Design the block that turns a horizontal light beam straight down.

Datum: the base face, z = 0, and the vertical beam axis, x = y = 0. The 32 mm beam arrives along +y at z = 39 and must leave downward through the base.
- Mirror (bought): front-surface ellipse 46 x 65 mm, 6 thick, with its rim cut at 45°, 35 g. Hold it at 45° within 0.2°, whatever its thickness.
- Base plate: M4 screws from below at (±21, ±17), reaching 7.2 mm into you.
- Cover: 55.6 wide and 65.8 high inside, rear wall at y = 42.8. M3 screws enter from both sides at y = 30, z = 5.5, and go 4.8 deep at most.
- A lens barrel ends at y = −25.

There is no load beyond the mirror's weight and handling. Stray reflections spoil the reading. 15 to 60 °C; 200 a year.

The angle is everything here, so the mirror lies with its reflecting face on a milled floor. That floor passes through the crossing of the two beam axes, and the glass's thickness drops out. It is cut last, with the block tilted 45°.

The nest is 2 deep, 46.3 wide and 67.35 long, with round ends. The elliptical mirror leaves four gaps in it, which take silicone. Nothing is bonded under the glass to tilt it.

Two 38 bores meet at the floor. They clear the beam by 3 and leave the mirror about 4 of bearing at its sides.

At 55.2 wide the block fills the cover with 0.2 to spare each side. That leaves cheeks 8.6 thick beside the bores, with room for M4 threads 8.5 deep and M3 threads 6 deep. The front face at y = −24 stays 1 off the barrel. 6061-T6 mills cleanly, and black anodising dulls reflections.

The model, in build123d:

```python
"""Mirror block."""

from math import sqrt
from build123d import *

PITCH = {2: 0.4, 2.5: 0.45, 3: 0.5, 4: 0.7, 5: 0.8}


def four(x, y):
    return [(-x, -y), (x, -y), (x, y), (-x, y)]


BEAM_HOLE = 38
AXIS_H, INNER_W = 39, 55.2
COVER_SCREW_H = 5.5
BLOCK_TAP_Y = 30
COVER_THREAD = 6
BLOCK_FRONT, BLOCK_BACK, BLOCK_H, HEEL_H, HEEL_R = -24, 35, 62.5, 11, 8.5
BLOCK_SCREWS = four(21, 17)
FOOT_THREAD = 8.5
MIRROR_D, MIRROR_T = 46, 6  # thickness
NEST_H, NEST_PLAY = 2, 0.3
NEST_W, NEST_L = MIRROR_D + NEST_PLAY, MIRROR_D * sqrt(2) + NEST_H + NEST_PLAY  # the slanted rim needs the extra length
MIRROR_ON_BLOCK, SLOPE_H = Pos(Z=AXIS_H) * Rot(X=-45), AXIS_H + NEST_H * sqrt(2)
HANGING = (Align.CENTER, Align.CENTER, Align.MAX)


def drilled(m, thread):
    """Depth of the tap drill under a blind thread."""
    return thread + 2 * PITCH[m]


def blind_tap(m, thread):
    Cylinder(m / 2, thread, align=HANGING, mode=Mode.SUBTRACT)
    Cylinder((m - PITCH[m]) / 2, drilled(m, thread), align=HANGING, mode=Mode.SUBTRACT)


def cover_taps(y):
    """Both sides' places of a cover screw, with z pointing out."""
    return [Plane((s * INNER_W / 2, y, COVER_SCREW_H), z_dir=(s, 0, 0)) for s in (-1, 1)]


def block_outline():
    """Corners in y and z: the nest's floor, under the slope, passes through the crossing of the two bores."""
    return [(BLOCK_FRONT, 0), (BLOCK_BACK, 0), (BLOCK_BACK, HEEL_H), (SLOPE_H - HEEL_H, HEEL_H, HEEL_R),
            (SLOPE_H - BLOCK_H, BLOCK_H), (BLOCK_FRONT, BLOCK_H)]


with BuildPart() as block:
    with BuildSketch(Plane.YZ) as side:
        Polygon(*[corner[:2] for corner in block_outline()], align=None)
        fillet(side.vertices().sort_by_distance((SLOPE_H - HEEL_H, HEEL_H, 0))[0], HEEL_R)
    extrude(amount=INNER_W / 2, both=True)
    with BuildSketch(Plane(MIRROR_ON_BLOCK)):
        with Locations((0, NEST_H / 2)):
            SlotOverall(NEST_L, NEST_W, rotation=90)
    extrude(amount=MIRROR_T, mode=Mode.SUBTRACT)
    Hole(BEAM_HOLE / 2)
    with Locations(Pos(Z=AXIS_H) * Rot(X=90)):
        Hole(BEAM_HOLE / 2)
    with Locations(*[Pos(x, y) * Rot(X=180) for x, y in BLOCK_SCREWS]):
        blind_tap(4, FOOT_THREAD)
    with Locations(*cover_taps(BLOCK_TAP_Y)):
        blind_tap(3, COVER_THREAD)

result = block.part
```
